Each robot wrist has three places where a ring must make up a length that is known only once the parts have been measured. Two of them set the mesh of a bevel gear; the third closes the clamp on a bearing. With three per robot and 300 robots, we need 900 a year.

In all three the ring slips over a ground shaft 69.98 to 70.02 mm across and turns with it. On one side is the inner ring of a 70 × 86 × 8 bearing, whose face is about 75 mm across. On the other is a shoulder or nose 75 to 76 mm across. The bearing's outer ring, which turns separately, begins at about 81 mm. In one place a fixed part with an 80 mm bore surrounds our ring.

The length to fill is nominally 1 mm and may fall between 0.4 and 1.6 mm. It runs in grease under steady clamping, and its two faces must be parallel. The ring that closes the clamp must be 0.01 mm thicker than its measured gap, or the bearing's inner ring is not held.

What matters here is thickness, so the shape stays a plain flat ring: 70.4 mm bore, 78 mm outside, 1 mm thick as nominal.

The bore has at least 0.38 mm of play on the shaft, so the ring drops on by hand and lies flat without jamming. The outside covers the whole face of the bearing's inner ring and the 76 mm shoulder. Centred, it clears the fixed 80 mm bore by 1 mm all round, and the bearing's outer ring by more. Its play lets it sit up to 0.21 mm to one side, which still leaves 0.79 mm to the bore.

Cold-rolled DC01 is hard enough for a part that is only squeezed, and nothing rubs on it. I have the rings laser-cut from 2 mm strip and deburred, then ground on both faces to the thickness measured for their place, the clamp's ring to 0.01 mm over its gap, and deburred again. Grinding gives the parallel faces and any value in the range, where a stock of graded shims would only come near it.

The model, in CadQuery:

```python
"""Bevel shim."""

import cadquery as cq

SHIM = 1  # nominal; ground to between 0.4 and 1.6 at assembly, to set a mesh or to close a bearing's clamp
SHIM_PLAY = 0.4
SHIM_WIDTH = 4
SLIM_BEARING = (70, 86, 8)

bearing = SLIM_BEARING

result = (
    cq.Workplane("XY")
    .circle(bearing[0] / 2 + SHIM_WIDTH)
    .circle((bearing[0] + SHIM_PLAY) / 2)
    .extrude(SHIM)
)
```
